This part holds a capacitive level sensor to the side of a round holder beside a vibrating screw bowl, and lets it be tilted before it is tightened. The holder offers a flat end face of 22 diameter with an M5 thread in its middle, which is the datum; the sensor, 68 long, 24 high and 36 deep, lies parallel to that face, reaches from 7 behind the thread's axis to 61 in front of it, and has two M4 threads, 8 deep, in its near side at 17 in front, one 4 below the axis and one 6 above. An M3 x 5 clip screw sits in the part's top edge, 31 in front of the axis. A hand pressing 150 N down on the sensor's front end may turn the joint but mustn't bend the part; the air is dry, and 200 are made a year.

The sensor covers the holder's thread, so whatever holds the arm to the holder must end flush. That settles a flat plate with a countersunk M5: the head disappears under the sensor, and this single screw is also the axis for tilting. No key reaches it once the sensor is on, so the tilt is set and tightened on the bare arm; to change it later, the sensor comes off first.

The plate is 6 thick. The M5 head sinks fully into it, and 12 mm screws reach 6 into both holder and sensor. The two M4 screws come from the holder's side. The nearer one is 17.5 from the axis, so its 7 mm head clears the holder's edge, at 11, by 3.

Standing on edge, 22 high like the holder, it is stiff against a hand: 150 x 61 = 9,150 N mm over about 466 mm³ at the M5 hole is 20 MPa, and the sensor's depth adds a twist of the same order. Aluminium 6061 is ample, laser-cut and drilled.

It runs on to 36 in front of the axis, and near that end its top edge has a small M3 thread.

The model, in build123d:

```python
"""Sensor arm. The M5 thread's axis is the x axis; the holder's end face lies at x = -14 and the sensor's near side at x = -20. y points to the front, z up."""

from build123d import *

UP = (0, 0, 1)
RIGHT = (1, 0, 0)
LEFT = (-1, 0, 0)
HIGH = (Align.CENTER, Align.CENTER, Align.MAX)
CUT = Mode.SUBTRACT


def about(width, middle=0):
    return middle - width / 2, middle + width / 2


def rectangle(xs, ys, radius=0):
    return [(x, y, radius) if radius else (x, y) for x, y in ((xs[0], ys[0]), (xs[1], ys[0]), (xs[1], ys[1]), (xs[0], ys[1]))]


def seat(x, y, z, out=UP, along=None):
    """Where a screw or fitting bears: its z points out of the work, its x along a slot."""
    return Location(Plane((x, y, z), x_dir=along, z_dir=out))


PITCH = {3: 0.5, 4: 0.7, 5: 0.8, 6: 1, 8: 1.25, 10: 1.5, 12: 1.75}
CLEAR = {3: 3.4, 4: 4.5, 5: 5.5, 6: 6.6, 8: 9, 10: 11, 12: 13.5}
SUNK_HEAD = 2.24  # ISO 10642: head over thread diameter
HOLDER_R, HOLDER_X = 11, (-14, 18)
ARM_X, ARM_Y = (-20, HOLDER_X[0]), (-11, 36)
ARM_SCREW, CLIP_SCREW = seat(ARM_X[0], 0, 0, LEFT), seat(sum(ARM_X) / 2, 31, HOLDER_R)
SENSOR_SCREWS = [seat(ARM_X[1], 17, z, RIGHT) for z in (-4, 6)]


def outline(plane, points):
    """A closed sketch through (x, y) or (x, y, corner radius)."""
    with BuildSketch(plane, mode=Mode.PRIVATE) as sketch:
        Polygon(*[point[:2] for point in points], align=None)
        for x, y, radius in (point for point in points if len(point) == 3):
            fillet(sketch.vertices().sort_by_distance((x, y, 0))[0], radius)
    return sketch.sketch


def prism(plane, points, height, mode=Mode.ADD):
    extrude(outline(plane, points), amount=height, dir=plane.z_dir, mode=mode)


def drill(seats, d, depth, mode=CUT):
    with Locations(*seats):
        Cylinder(d / 2, depth, align=HIGH, mode=mode)


def tap_drill(d, pitch=None):
    return round(d - (pitch or PITCH[d]) + 0.01, 1)


def tap(seats, d, screw_length, pitch=None):
    """A blind thread for a screw of that length, with the tap drill running on under it."""
    drill(seats, d, screw_length + 1.5 * (pitch or PITCH[d]))
    drill(seats, tap_drill(d, pitch), screw_length + 3.5 * (pitch or PITCH[d]))


def countersink(seats, d, depth):
    drill(seats, CLEAR[d], depth)
    with Locations(*seats):
        Cone(d / 2, SUNK_HEAD * d / 2, (SUNK_HEAD - 1) * d / 2, align=HIGH, mode=CUT)


with BuildPart() as arm:
    prism(Plane.YZ.offset(ARM_X[0]), rectangle(ARM_Y, about(2 * HOLDER_R), 2), ARM_X[1] - ARM_X[0])
    countersink([ARM_SCREW], 5, 6)
    drill(SENSOR_SCREWS, CLEAR[4], 6)
    tap([CLIP_SCREW], 3, 5)

result = arm.part
```
